A suction fan lies flat inside a robot vacuum cleaner. Design the housing that holds its motor, collects the air from its impeller and sends it to the rear.

Datum: the fan's axis and the floor. x is across, y backward.
- Motor: base 27 mm across, lower face at 18.4 mm. It has two M2.5 holes at x ±8.5 mm. Its lead leaves downward at y -8.5 mm with a plug of 7.5 x 5.8 mm.
- Impeller: 50 mm across, from 29 to 37.4 mm, 14,000 rpm, anticlockwise from above. Flow is about 5.5 l/s.
- A flat cover with the intake closes the housing from above. Its top is at 40.3 mm.
- Two mounting posts end at 26.4 mm, at (28, -34) and (-24, 30), for 2.9 mm screws.
- The robot's floor is at 11 mm. The lead needs 5 mm above it.
- Wheel housings stand at x ±37.7 mm, between y -12 and 18 mm.
- The outlet may reach y 56 mm.
- 50,000 a year.

The impeller throws air outward all round, so the housing is a scroll. A plain circle of 32 mm radius, set 3.9 mm off the axis, is enough: the gap around the impeller grows from 3.1 to 10.9 mm toward the outlet. The outer wall then ends at x 36.3 mm, clear of the wheel housing.

The outlet starts 22 mm wide. Its outer wall flares only from y 20 mm, once past the wheel housing. At the mouth it is about 36 mm wide, which slows the air and recovers some pressure.

The motor stands in a cup below the scroll's floor. Its seat is 0.3 mm proud, so the base does not ride on the rounded corner. A window of 8 x 6.2 mm lets the plug through, and the motor's base covers it. The cup ends 5.6 mm above the robot's floor, leaving room for the lead.

It is moulded in ABS with 1.8 mm walls. Everything draws up or down, so no slides are needed. Two lugs meet the posts.

The part in build123d (millimetres):

```python
"""Fan housing."""

from build123d import *

DRAFT = 1
THIN_COVE = 0.8
CLEAR = 3.2
SEAL_Z = 40.3
MOTOR_SCREWS = 17
MOTOR_SEAT = 1.5
MOTOR_THREAD = 2.5
FAN_LUGS = [(28, -34), (-24, 30)]
FAN_FLOOR = 26.4
FAN_SEAT = 18.4
FAN_T = 1.8
SCROLL_AT = (2.5, -3)
SCROLL_R = 32
OUTLET_W = 22
OUTLET_Y = 54
DIFFUSER = ((27.4, 5.5), (20, 8.5))  # where the outlet's inner and outer walls begin to flare, and by how much


def paired(*points):
    """Each point and its mirror image on the robot's right."""
    return [(side * p[0], *p[1:]) for p in points for side in (1, -1)]


def discs(points, d, plane=Plane.XY):
    with BuildSketch(plane) as sketch:
        with Locations(*[p[:2] for p in points]):
            Circle(d / 2)
    return sketch.sketch


def plates(points, w, h, r=0, plane=Plane.XY):
    with BuildSketch(plane) as sketch:
        with Locations(*points):
            RectangleRounded(w, h, r) if r else Rectangle(w, h)
    return sketch.sketch


def disc(d, x=0, y=0):
    return discs([(x, y)], d)


def plate(w, h, r=0, x=0, y=0):
    return plates([(x, y)], w, h, r)


def level(edges, *heights):
    """Those of the edges that lie level at one of these heights."""
    return edges.filter_by(lambda edge: any(all(abs((edge @ t).Z - z) < 0.001 for t in (0, 0.3, 0.7)) for z in heights))


def corners(piece, hand):
    """The edges at which two faces of a piece meet in a sharp corner: an outside one (1) or an inside one (-1)."""
    met, sharp = {}, ShapeList()
    for face in piece.faces():
        for edge in face.edges():
            normal = face.normal_at(edge @ 0.5)
            if edge in met and hand * normal.cross(met[edge]).dot(edge % 0.5) > 0.3:
                sharp.append(edge)
            met[edge] = normal
    return sharp


def inside_corners(piece):
    return corners(piece, -1)


def prism(sketch, z0, z1, draft=0, mode=Mode.ADD, end=0):
    """Extrudes a sketch on XY from z0 to z1, up or down, narrowing on the way by the draft; end is the radius of the edges at z1."""
    with BuildPart() as solid:
        extrude(sketch, abs(z1 - z0), taper=draft)
        if end:
            fillet(level(solid.edges(), abs(z1 - z0)), end)
    return add(Pos(0, 0, z0) * (solid.part if z1 > z0 else solid.part.mirror(Plane.XY)), mode=mode)


def cut(sketch, z0, z1, draft=0, end=0):
    return prism(sketch, z0, z1, draft, Mode.SUBTRACT, end)


def scroll_plan(wall, past=0):
    """The scroll with its flaring outlet, grown by a wall, and carried on past the mouth."""
    (x, y), end, knee = SCROLL_AT, OUTLET_Y + past, DIFFUSER[1][0]
    flare = lambda k, v: DIFFUSER[k][1] * (v - DIFFUSER[k][0]) / (OUTLET_Y - DIFFUSER[k][0])
    inner, outer = x + SCROLL_R - OUTLET_W - wall, x + SCROLL_R + wall
    with BuildSketch() as plan:
        with Locations(SCROLL_AT):
            Circle(SCROLL_R + wall)
        Polygon((outer, y), (outer, knee), (outer + flare(1, end), end), (inner - flare(0, end), end), (inner - flare(0, y), y), align=None)
    return plan.sketch


FAN_MOTOR_SCREWS = paired((MOTOR_SCREWS / 2, 0))
FAN_LEAD, FAN_PLUG, SEAT_PROUD = (0, -8.5), (8, 6.2), 0.3  # a window that passes the lead's JST XH plug; the motor's base covers it

floor, top, lean = FAN_FLOOR + FAN_T, SEAL_Z - FAN_T, 0.12
with BuildPart() as housing:
    with BuildSketch() as base:
        add(scroll_plan(FAN_T))
        for x, y in FAN_LUGS:
            SlotCenterPoint((x * 0.85, y * 0.85), (x, y), 8)
    prism(base.sketch, FAN_FLOOR, floor)
    loft([Pos(0, 0, floor) * scroll_plan(FAN_T), Pos(0, 0, top) * scroll_plan(FAN_T - lean, -lean)], ruled=True)
    with BuildPart(mode=Mode.SUBTRACT) as scroll:
        loft([Pos(0, 0, floor) * scroll_plan(0, 3), Pos(0, 0, top) * scroll_plan(lean, 3)], ruled=True)
        fillet(level(scroll.edges(), floor).sort_by(Axis.Y)[:-1], THIN_COVE)
    prism(disc(31.6), FAN_FLOOR, FAN_SEAT - FAN_T, DRAFT, end=THIN_COVE + FAN_T)  # cup for the motor
    fillet(level(inside_corners(housing), FAN_FLOOR), THIN_COVE)
    cut(disc(28), floor, FAN_SEAT - SEAT_PROUD, DRAFT, THIN_COVE)
    prism(disc(25.6), FAN_SEAT - SEAT_PROUD, FAN_SEAT)  # the motor's seat stands proud, clear of the corner's radius
    cut(discs(FAN_MOTOR_SCREWS, MOTOR_THREAD + 0.2) + plate(*FAN_PLUG, 0.6, *FAN_LEAD), FAN_SEAT - FAN_T, FAN_SEAT)
    cut(discs(FAN_MOTOR_SCREWS, MOTOR_THREAD + 3), FAN_SEAT - FAN_T, FAN_SEAT - MOTOR_SEAT)
    cut(discs(FAN_LUGS, CLEAR), FAN_FLOOR, floor)

result = housing.part
```
